Inside a small robot joint, one piece must clamp the reducer's fixed ring, carry the motor shaft's front bearing, and keep the reducer's grease out of the motor. Take the ring's face as zero, with the motor above it. The housing bore is 50 mm. Eight M3 screws on a 44 mm circle come up through the ring and end at 7.5. The bearing is 15 x 24 x 5 mm with its upper face at 10, and below it goes a 15 x 21 x 3 seal. The motor's windings begin at 9 and have a 33 mm hole. The clamped ring must hold 40 N m. The bearing has to run true with the reducer, and it may not be pressed in, since the force would pass through its balls. We make 300 a year.

Bearing, seal and reducer must share one axis, so the pilot and both seats are turned in one chucking from 6061. The pilot has 0.024 mm of play in the 50 mm bore. The bearing's seat is 24.024 mm, so the bearing slides in and is bonded.

The flange is 8 mm thick and ends 1 mm short of the windings. The bearing needs more height than that, so a boss of 29 mm diameter carries on to 10 mm, inside the windings' 33 mm hole, with 2.5 mm of wall round the bearing. The seal lies below it in a 21 mm seat, with a 1 mm lip under it.

The eight M3 threads go right through and catch 7.5 mm of screw, two and a half diameters, which aluminium needs. At 2.8 kN each the clamped ring holds 8 x 2800 x 0.15 x 0.022 = 74 N m.

The model, in OpenSCAD:

```openscad
// Small front flange.
//
// The motor is above, as in the brief, but z = 0 is the lower end of the stator's iron: the ring's face lies at z = -13.

$fn = 180;
eps = 0.01;

H7 = 0.024;
LEAD = 0.5;  // lead-in chamfer
EDGE = 0.3;  // broken edge
CLOSE = 0.024;  // on the diameter: play where a fit centres a reducer or an encoder

out = 61.5;
gap = 6;
bearing = [11, 55, 14];
bulkhead = 17.5;
spline = [50, 6];
bolts = 44;
ties = 8;
tie = [3, 40];
coil = [48, 33, 4];
ball = [15, 24, 5];
seal = [21, 3];
boss_d = 29;

COUPLING_FLANGE = 5;
FRONT_T = 8;

end = -out + COUPLING_FLANGE + gap;
cup_z = end + bearing[2];
spline_z = cup_z + bulkhead;
front_z = spline_z + spline[1];
front_top = -coil[2] + 1;

// A pattern of like holes, drilled down from z.
module bolt_circle(count, d, z, hole_d, depth) {
    for (k = [0 : count - 1])
        rotate([0, 0, 360 * k / count])
            translate([d / 2, 0, z - depth - eps])
                cylinder(d = hole_d, h = depth + 2 * eps);
}

// Half the section of a round piece, from its (radius, z) corners.
module front_flange_profile() {
    z0 = front_z;
    top = front_top;
    r = (spline[0] - CLOSE) / 2;
    lip = ball[0] / 2 + 1;
    seal_r = seal[0] / 2;
    seat = (ball[1] + H7) / 2;
    shoulder = top - ball[2];

    polygon([
        [lip, z0],
        [r - LEAD, z0], [r, z0 + LEAD],
        [r, z0 + FRONT_T - EDGE], [r - EDGE, z0 + FRONT_T],
        [boss_d / 2, z0 + FRONT_T],
        [boss_d / 2, top],
        [seat + EDGE, top], [seat, top - EDGE],
        [seat, shoulder],
        [seal_r + EDGE, shoulder], [seal_r, shoulder - EDGE],
        [seal_r, z0 + 1],
        [lip, z0 + 1]
    ]);
}

difference() {
    rotate_extrude() front_flange_profile();
    bolt_circle(ties, bolts, front_z + FRONT_T, tie[0], FRONT_T);
}
```
